- **Task:** lock an adjusting screw on a hydraulic valve, and cover its end.
- **Screw:** M8 x 1.25 set screw. It stands 6.2 to 7.6 mm out of the valve's cap, depending on the setting.
- **Cap:** flat end, hexagon 24 mm across flats.
- **Oil:** sealed elsewhere; none reaches the nut.
- **Surroundings:** outdoors on a backhoe loader, with mud and washing. Fitters have ordinary spanners.
- **Quantity:** 1,000 a year.

The nut must tighten on the cap before the screw reaches the end of its thread. The thread is 9 mm deep, so even a screw standing 7.6 mm proud leaves 1.4 mm free. At the other end of the setting, about 6 mm of thread still holds.

The hole is blind, which keeps mud off the screw's socket. With a length of 15 mm, about 2 mm of metal remains beyond the drill's point.

I turn it from 24 mm hexagon bar, so the same spanner size fits nut and cap. Free-cutting steel is strong enough for locking an M8 screw. The hexagon's corners are turned off at 30 degrees at both ends.

CAD program (build123d, mm):

```python
"""Cap nut."""

from collections import namedtuple
from math import radians, tan
from build123d import *

Z = Vector(0, 0, 1)
M8 = (8, 1.25)
M20F = (20, 1.5)
Cap = namedtuple("Cap", "thread hexagon flange length bore depth nose")
LIMITER_CAP = Cap(M20F, 24, 29, 27, 9, 19, False)
CAP_NUT_L = 15
Holes = namedtuple("Holes", "places along d depth kind pitch threaded profile", defaults=("drill", 0, 0, None))


def tapped(places, along, thread, length, depth=None, kind="drill"):
    return Holes(places, along, thread[0], depth or length + 2 * thread[1], kind, thread[1], length)


def drill_under(d, pitch):
    step = 0.05 if d - pitch < 13 else 0.25
    return round(round((d - pitch) / step) * step, 2)


CAP_NUT_HOLES = {"thread": tapped([(0, 0, 0)], Z, M8, 9, 11)}


def spun(*corners):
    """The solid that a closed line of (diameter, z) sweeps about z."""
    return Solid.revolve(Face(Wire.make_polygon([(d / 2, 0, z) for d, z in corners])), 360, Axis.Z)


def hexagon(flats, z0, z1, mode=Mode.ADD):
    """A hexagon with its corners turned off at 30 degrees, or a hexagon socket."""
    with BuildPart(mode=Mode.PRIVATE) as prism:
        with BuildSketch(Plane.XY.offset(z0)):
            RegularPolygon(flats / 2, 6, major_radius=False)
        extrude(amount=z1 - z0)
        if mode == Mode.ADD:
            add(spun((0, z0), *hexagon_blank(flats, z0, z1), (0, z1)), mode=Mode.INTERSECT)
    add(prism.part, mode=mode)


def hexagon_blank(flats, z0, z1):
    small, large = 0.96 * flats, 1.16 * flats
    bevel = (large - small) / 2 * tan(radians(30))
    return [(small, z0), (large, z0 + bevel), (large, z1 - bevel), (small, z1)]


def drill(holes):
    for h in holes.values():
        d = drill_under(h.d, h.pitch) if h.pitch else h.d
        mouth = [(h.d, 0), (h.d, h.threaded), (d, h.threaded)] if h.pitch else [(d, 0)]
        lead = 0 if max(map(abs, h.along)) > 0.999 or h.pitch else -d / 2
        wall = h.profile or [(h.d, lead), *mouth[1:], (d, h.depth)]
        tool = spun((0, wall[0][1]), *wall, (0, h.depth + 0.3 * d * (h.kind == "drill")))
        add([Plane(p, z_dir=h.along) * tool for p in h.places], mode=Mode.SUBTRACT)


with BuildPart() as nut:
    hexagon(LIMITER_CAP.hexagon, 0, CAP_NUT_L)
    drill(CAP_NUT_HOLES)

result = nut.part
```
